A servo motor stands on a plate and slides 1.5 mm either way to tension a belt. Its four M5 × 20 screws go down through the motor's 7 mm flange and slots in the 7.94 mm plate. Nobody can hold nuts underneath. This part receives two of the screws and travels with them; a second one takes the other pair.

Datum: motor axis, plate underside; mm.
- Screws: x ±24.75, y ±24.75.
- Pulley hub: 30 across on the axis, from 1.6 below the plate. Toothed rim: 45 across, from 9.6 below.
- Posts under the plate: 12.7 across at x ±37, y 31, with the motor in mid-travel.
- Motor torque: 1.9 N m at peak.
- Indoor air with some solvent vapour.
- 600 a year.

Two threads in one bar cannot turn, so the motor can be clamped with a single key from above. Mild steel S235 gives the M5 threads strength, and zinc plating keeps rust away.

The screws reach 5.06 mm below the plate. A thickness of 4.76 uses nearly all of that and ends well above the toothed rim.

The bar is 12 mm wide. Its inner edge then lies 18.75 mm from the motor axis and passes the pulley hub by 3.75 mm. The ends are round about the screws, 61.5 mm over all. Square ends would strike the posts: they would reach x 30.75, and the posts begin at 30.65. Round ones clear them by 0.8 mm at the worst end of travel.

The outline is cut by laser; the holes are drilled and tapped in a jig.

CAD program (CadQuery, mm):

```python
"""Nut bar. Slides under the plate with two of the motor's screws, so that the belt is tensioned with one key from above.

The origin is the middle of the bar's lower face: 24.75 from the motor axis along y, and 4.76 below the plate."""

import math
import cadquery as cq


def sin(angle):
    return math.sin(math.radians(angle))


def cos(angle):
    return math.cos(math.radians(angle))


def on_circle(diameter, *angles):
    return [(diameter / 2 * cos(a), diameter / 2 * sin(a)) for a in angles]


MOTOR_SCREWS = on_circle(70, 45, 135, 225, 315)
NUT_BAR_W, NUT_BAR_T, NUT_BAR_PITCH = 12, 4.76, 2 * MOTOR_SCREWS[0][0]

result = (
    cq.Workplane("XY")
    .slot2D(NUT_BAR_PITCH + NUT_BAR_W, NUT_BAR_W)
    .pushPoints([(-NUT_BAR_PITCH / 2, 0), (NUT_BAR_PITCH / 2, 0)])
    .circle(2.5)
    .extrude(NUT_BAR_T)
)
```
